Outer half of a rotary steering valve; it turns with the worm and shares out oil at up to 100 bar. Stations are in mm from its worm end.

- Worm: a 27.015 stub fills the first 8, with two opposite 4 mm drive pins at 4, each midway between two slots of the centred rotor.
- Rotor: 21.985 diameter, six slots 32° wide at 60° pitch, from 10.8 to 30.8. Alternate slots supply and return; the return slots run on to 39.
- Housing: 36 bore from 14 to 41, wider below 14. Supply enters at 20.5, the far chamber's passage is at 29.5, and the near chamber opens at about 12.
- Return oil leaves beyond the column end, which must stop before 39.

With the rotor centred, every edge must be open by 2°. Turned clockwise, seen from the column, the rotor must feed the far chamber; turned the other way, the near one. Slide rings 2.1 wide over O-rings will part the oil zones. 3,000 a year.

Leakage past the rotor depends on a true, hard bore, so the sleeve is 16MnCr5, turned, case-hardened and ground to 22 mm inside. That leaves 0.015 mm of play.

Six blind slots inside stand midway between the rotor's. They are also 32° wide, so at a 30° offset each edge overlaps by 2°. An 8 mm keyseat cutter shapes them, about 1 mm deep, with closed ends.

Outside, three oil grooves lie at 11.5, 20.5 and 29.5 mm. Each has three 3 mm holes: the middle ones reach the rotor's supply slots, the others alternate slots of the sleeve. Ring grooves at 16, 25 and 34 mm part the near chamber, supply, far chamber and return. The rings do the sealing, so the outside is 35.9 mm, free in the housing.

A 27 mm cup, 8.5 mm deep, takes the stub. The sleeve is 36.5 mm long, so the return slots open past its end.

CAD program (CadQuery, mm):

```python
"""Valve sleeve, placed as in the steering box: its worm end is on top, at z = -93, so a station s mm from that end lies at z = -93 - s."""

from math import radians, sin
import cadquery as cq

VALVE_D = 36
RACE_W = 5
THRUST_X = -88
ROTOR_D = 22
SLOTS = 6
UNDERLAP = 2
SLOT_X = (-123.8, -103.8)
SLEEVE_CUTTER = 8
OIL_HOLE = 3
SLOT_HALF = ROTOR_D / 2 * sin(radians(180 / SLOTS / 2 + UNDERLAP / 2))
SLEEVE_SLOT_R = ((ROTOR_D / 2) ** 2 - SLOT_HALF ** 2) ** 0.5 - ((SLEEVE_CUTTER / 2) ** 2 - SLOT_HALF ** 2) ** 0.5
SLEEVE_D = VALVE_D - 0.1
SLEEVE_X = (-129.5, THRUST_X - RACE_W)
CUP_X = -101.5
STUB_D = 27
RING_X = (-127, -118, -109)
RING_GROOVE_D = 31
RING_GROOVE_W = 2.2
FAR_X, SUPPLY_X, NEAR_X, OIL_GROOVE_D, OIL_GROOVE_W = -122.5, -113.5, -105, 32, 4
OIL_GROOVE_X = (FAR_X, SUPPLY_X, NEAR_X + 0.5)
SLEEVE_HOLES = [(x, first + 120 * k) for x, first in ((SUPPLY_X, 0), (FAR_X, 30), (NEAR_X, -30)) for k in range(3)]
PIN_D = 4
DRIVE_PIN_X = -97


def groove(d0, d1, middle, width):
    """The ring that a groove takes away."""
    return (
        cq.Workplane("XY", origin=(0, 0, middle - width / 2))
        .circle(d1 / 2)
        .circle(d0 / 2)
        .extrude(width)
    )


def turn(tool, angle):
    """Turns a tool about the sleeve's axis."""
    return tool.rotate((0, 0, 0), (0, 0, 1), angle)


sleeve = (
    cq.Workplane("XY", origin=(0, 0, SLEEVE_X[0]))
    .circle(SLEEVE_D / 2)
    .extrude(SLEEVE_X[1] - SLEEVE_X[0])
    .edges("%CIRCLE")
    .chamfer(0.3)
    .faces(">Z")
    .workplane()
    .cboreHole(ROTOR_D, STUB_D, SLEEVE_X[1] - CUP_X)
)

for x in RING_X:
    sleeve = sleeve.cut(groove(RING_GROOVE_D, VALVE_D, x, RING_GROOVE_W))
for x in OIL_GROOVE_X:
    sleeve = sleeve.cut(groove(OIL_GROOVE_D, VALVE_D, x, OIL_GROOVE_W))

slot = (
    cq.Workplane("XY", origin=(SLEEVE_SLOT_R, 0, SLOT_X[0]))
    .circle(SLEEVE_CUTTER / 2)
    .extrude(SLOT_X[1] - SLOT_X[0])
)
for k in range(SLOTS):
    sleeve = sleeve.cut(turn(slot, (180 + 360 * k) / SLOTS))

for x, angle in SLEEVE_HOLES:
    oil_hole = cq.Workplane("YZ", origin=(VALVE_D / 2 - 9, 0, x)).circle(OIL_HOLE / 2).extrude(9)
    sleeve = sleeve.cut(turn(oil_hole, angle))

drive_pin = cq.Workplane("XZ", origin=(0, 0, DRIVE_PIN_X)).circle(PIN_D / 2).extrude(VALVE_D, both=True)
sleeve = sleeve.cut(drive_pin)

result = sleeve
```
